When the hand relaxes, this spring opens a cable cutter's two levers. It lies hidden in their joint, in a ring-shaped room centred on the pivot: 11.5 mm inside diameter, 17.5 mm outside, and 5.2 mm high, half in each lever. From this ring a 3 mm slot in each lever runs tangentially, its outer wall 7.35 mm from the pivot's centre and its end 9.7 mm along; with the levers locked shut, the two slots point in opposite directions on the same side of the pivot. The levers open 50° from there and close 4° further. The spring should still give 50 N mm at the open stop, yet take less than 5 N from a hand 100 mm out at the shut stop. It works about 200 times a day in grease, and 20,000 are needed a year.

A torsion coil suits a low ring and a turning joint. I coil it from 1.2 mm spring steel wire, so that its mean diameter is 13.5 mm with the levers locked; free, it has about 2.8 turns of 14.6 mm. Three turns at 1.25 mm pitch stand 4.95 mm high in the 5.2 mm room.

The legs bend too and count as 0.11 of a turn, so the rate is 206,000 × 1.2⁴ / (64 × 13.5 × 3.11) = 159 N mm per radian, or about 2.8 per degree. The spring is still wound 28° at the open stop: 78 N mm, of which I count on 60 after rubbing. At the shut stop it is wound 82° and gives at most 230 N mm, or 2.3 N at the hand, which rubbing raises to about 3 N. Bending stress is then 32 × 230 / (π × 1.2³) = 1,360 MPa, high but usual for such wire.

Closing winds the coil tighter, so it shrinks away from the outer wall and leans on the hubs. The straight 7 mm legs bear on the slots' outer walls and need no hooks.

CAD program (CadQuery, mm):

```python
"""Opening spring. Closing the handles winds it tighter."""

import cadquery as cq

WIRE_D, COIL_R, TURNS, COIL_PITCH, LEG_L = 1.2, 6.75, 3, 1.25, 7  # music wire
LEG_Z = TURNS * COIL_PITCH / 2

coil = cq.Wire.makeHelix(
    COIL_PITCH, 2 * LEG_Z, COIL_R, center=cq.Vector(0, 0, -LEG_Z), lefthand=True
).Edges()[0]
leg = cq.Edge.makeLine(cq.Vector(COIL_R, LEG_L, -LEG_Z), coil.startPoint())
end_leg = cq.Edge.makeLine(coil.endPoint(), cq.Vector(COIL_R, -LEG_L, LEG_Z))
path = cq.Wire.assembleEdges([leg, coil, end_leg])

result = (
    cq.Workplane("XZ", origin=(COIL_R, LEG_L, -LEG_Z))
    .circle(WIRE_D / 2)
    .sweep(path, isFrenet=True, transition="transformed")
)
```
